Each of the spider's eight legs rocks about a level pin on a 30 mm square steel rail. Design the bracket that holds the pin, its axis 45 above the rail's top and turned between 19.5 and 68.5° from the rail's length. The leg's hub is 40 in diameter and 57 long over its bushes, and wants 1 mm of end play. The pin is a shoulder screw, 16 by 70 under the head. The hub is lowered in from above with its lever already on: a 30 mm tube that leaves the hub upward at 45° toward the body and swings up to 8.5° each way. If the drive rod comes off, the leg's weight pulls the lever outward; catch it soon after its normal stroke. A push across the foot puts 2.6 kN level on each end of the pin. 160 a year, outdoors.

One strip bent into a U gives two cheeks and a base to weld, with no joint between them. I use 40 by 6 flat bar in S355. The gap is 58, for the hub and its play, and two 6 mm cheeks bring the outside to 70, the length of the screw's shoulder.

The level push bends each cheek across its 40 mm width: 2.6 kN times 45 over 1600 mm³ is 73 MPa.

The strip alone is too weak as a base. With the pin turned 68.5°, the middle of each cheek stands 30 from the rail's centre line, 15 beyond its side, and the push twists the overhanging 40 by 6 strip: 2.6 kN times 42 is 109 N m, over 440 mm³ about 250 MPa, where S355 yields at 205 in shear. So a 10 mm plate, 58 by 30, lies on the base between the cheeks, its lower end edges bevelled to clear the bends. It stops 5 short of the strip's edge on each side, which seats a fillet, and is welded all round. It takes three quarters of the twist at about 102 MPa, and leaves 9 under the hub.

The cheeks run straight to 56 above the pin. A further 12 mm flares outward by 15°, which opens the mouth by about 3 mm a side and leads the hub in.

An 8 mm hole through both cheeks, 44 above the pin and 6 toward the body, takes a cross pin. The lever meets it about 12° from mid-stroke, some 3° past its travel. Both pairs of holes are drilled and reamed in line after bending and welding, so they stay true.

The model, in CadQuery:

```python
"""Clevis. The leg's pin lies on its x axis; y is up, and the body lies toward -z."""

import math
import cadquery as cq

HIP_RISE = 45
BUSH_BORE = 16
BUSH_FLANGE_T = 1
HUB_L = 55
HUB_PLAY = 1
CLEVIS_IN, CLEVIS_T, CLEVIS_R, CLEVIS_TOP = HUB_L + 2 * BUSH_FLANGE_T + HUB_PLAY, 6, 9, 56
CLEVIS_FLARE = (12, 15)  # its tips lead the hub in: length, angle
CLEVIS_BAR = {"type": "rect", "w": CLEVIS_T, "h": 40}
CLEVIS_OUT = CLEVIS_IN + 2 * CLEVIS_T
STIFFENER = (30, 10, 9.5)  # welded all round on the base, between the cheeks: width, thickness, bevel that clears the bends
STOP_IN = 6
STOP_UP = 44
STOP_D = 8


def sin(degrees):
    return math.sin(math.radians(degrees))


def cos(degrees):
    return math.cos(math.radians(degrees))


def tan(degrees):
    return math.tan(math.radians(degrees))


def bend(body, heights, radius):
    """Rounds the bar's corners at the given heights."""
    corners = body.edges("|Z").filter(lambda e: any(abs(e.Center().y - y) < 0.01 for y in heights))
    return corners.fillet(radius)


def clevis_blank():
    length, angle = CLEVIS_FLARE
    miter = CLEVIS_T / 2 * tan(angle / 2)
    tip_x = (CLEVIS_IN + CLEVIS_T) / 2 + length * sin(angle)
    tip_y = CLEVIS_TOP + length * cos(angle)
    across_x, across_y = CLEVIS_T / 2 * cos(angle), CLEVIS_T / 2 * sin(angle)
    ear = [
        (CLEVIS_OUT / 2, -HIP_RISE),
        (CLEVIS_OUT / 2, CLEVIS_TOP - miter),
        (tip_x + across_x, tip_y - across_y),
        (tip_x - across_x, tip_y + across_y),
        (CLEVIS_IN / 2, CLEVIS_TOP + miter),
        (CLEVIS_IN / 2, CLEVIS_T - HIP_RISE),
    ]
    outline = ear + [(-x, y) for x, y in reversed(ear)]
    body = cq.Workplane("XY").polyline(outline).close().extrude(CLEVIS_BAR["h"] / 2, both=True)
    # inside of the bends, then outside
    body = bend(body, (CLEVIS_T - HIP_RISE, CLEVIS_TOP - miter), CLEVIS_R)
    return bend(body, (-HIP_RISE, CLEVIS_TOP + miter), CLEVIS_R + CLEVIS_T)


wide, thick, bevel = STIFFENER
x, low = CLEVIS_IN / 2, CLEVIS_T - HIP_RISE
stiffener = (
    cq.Workplane("XY")
    .polyline([(x - bevel, low), (x, low + bevel), (x, low + thick), (-x, low + thick), (-x, low + bevel), (bevel - x, low)])
    .close()
    .extrude(wide / 2, both=True)
)
clevis = clevis_blank().union(stiffener)

for at, d in (((0, 0), BUSH_BORE), ((STOP_UP, -STOP_IN), STOP_D)):
    clevis = clevis.cut(cq.Workplane("YZ").center(*at).circle(d / 2).extrude(CLEVIS_OUT / 2, both=True))

result = (
    clevis.edges("%CIRCLE")
    .filter(lambda e: abs(e.radius() - BUSH_BORE / 2) < 0.01 and abs(e.Center().x) > CLEVIS_IN / 2 + 1)
    .chamfer(0.5)
)
```
